Crossed rollers need spacing, and their spacer tends to creep along the track. This one must let the mechanism push it back. Four go into each gripper, so 1,200 a year.

Along the track, from the gripper's centre:
- Closed, the spacer's middle is at 13.3 and its end meets the opposite spacer at the centre, with 0.2 of play between them. A pin in the jaw then stands in the rollers' track, its near face at 23.0, and pushes a crept row back toward the centre. It ends 0.3 inside the jaw's face, so it meets the rollers but stays out of the gap.
- Open, its middle is at 17.4. Below the jaw, a lug's face then stands at 15.7 and a fixed wall at 19.2. These two must trap the spacer lightly.

Across the track:
- It runs in a 0.6 mm gap between jaw and rail.
- Four rollers, 4 mm in diameter and 3.8 long, lie alternately at ±45 degrees, centred 5 above the rail's seat.
- The jaw's underside is 0.3 above that seat. There is free room to 3.3 below it.

It carries only creep forces, in light grease.

Only thin sheet fits the 0.6 mm gap. I use 0.38 mm stainless 304, cut by laser and bent once, which needs no blanking die.

Meeting the opposite spacer at the centre sets the length: 2 x (13.3 - 0.1) = 26.4 mm. The strip is 8.6 high. Its four pockets are 4.15 mm along the track and 5.9 across, since a tilted roller is longer than wide where the sheet cuts it. At a pitch of 5 mm, 0.85 mm webs remain between them. Closed, the outermost roller ends at 13.3 + 7.5 + 2 = 22.8, which is 0.2 short of the jaw's pin. The strip itself runs on to 13.3 + 13.2 = 26.5, past the pin's end.

A tab 2.8 mm wide drops from the middle of the lower edge and bends 90 degrees under the jaw. It reaches 0.9 mm below the rail's seat and passes clear of the jaw's underside. With the jaw open, it lies in the 3.5 mm space between lug and wall, with 0.3 mm free on one side and 0.4 on the other. A crept cage is pushed back there.

CAD program (CadQuery, mm):

```python
"""Roller cage. Spaces one row of rollers; its tab is bent toward -y, under the jaw.

Drawn about the middle of its strip, which lies 5 above the rail's seat; x runs along the track and z up.
"""

import cadquery as cq

ROLLERS = 4
ROLLER_PITCH = 5
CAGE = (26.4, 0.38, 8.6)
CAGE_POCKET, CAGE_BEND = (4.15, 5.9), 0.4
TAB_W, TAB_DROP, TAB_REACH = 2.8, 1.6, 1.8  # each opening sets a crept cage back, by a tab between its jaw's lug and the fixed wall
ROLLER_XS = [(k - (ROLLERS - 1) / 2) * ROLLER_PITCH for k in range(ROLLERS)]


def cage_pockets():
    return (
        cq.Workplane("XZ")
        .pushPoints([(x, 0) for x in ROLLER_XS])
        .slot2D(CAGE_POCKET[1], CAGE_POCKET[0], 90)
        .extrude(CAGE[1], both=True)
    )


side, edge = CAGE[1] / 2, -CAGE[2] / 2
foot, tip = edge - TAB_DROP, side - TAB_REACH
outer_bend = CAGE_BEND + CAGE[1]

tab = (
    cq.Workplane("YZ")
    .moveTo(side, edge)
    .lineTo(-side, edge)
    .lineTo(-side, foot + outer_bend)
    .tangentArcPoint((-CAGE_BEND, -CAGE_BEND))
    .lineTo(tip, foot + CAGE[1])
    .lineTo(tip, foot)
    .lineTo(side - outer_bend, foot)
    .tangentArcPoint((outer_bend, outer_bend))
    .close()
    .extrude(TAB_W / 2, both=True)
)

result = cq.Workplane("XY").box(*CAGE).cut(cage_pockets()).union(tab)
```
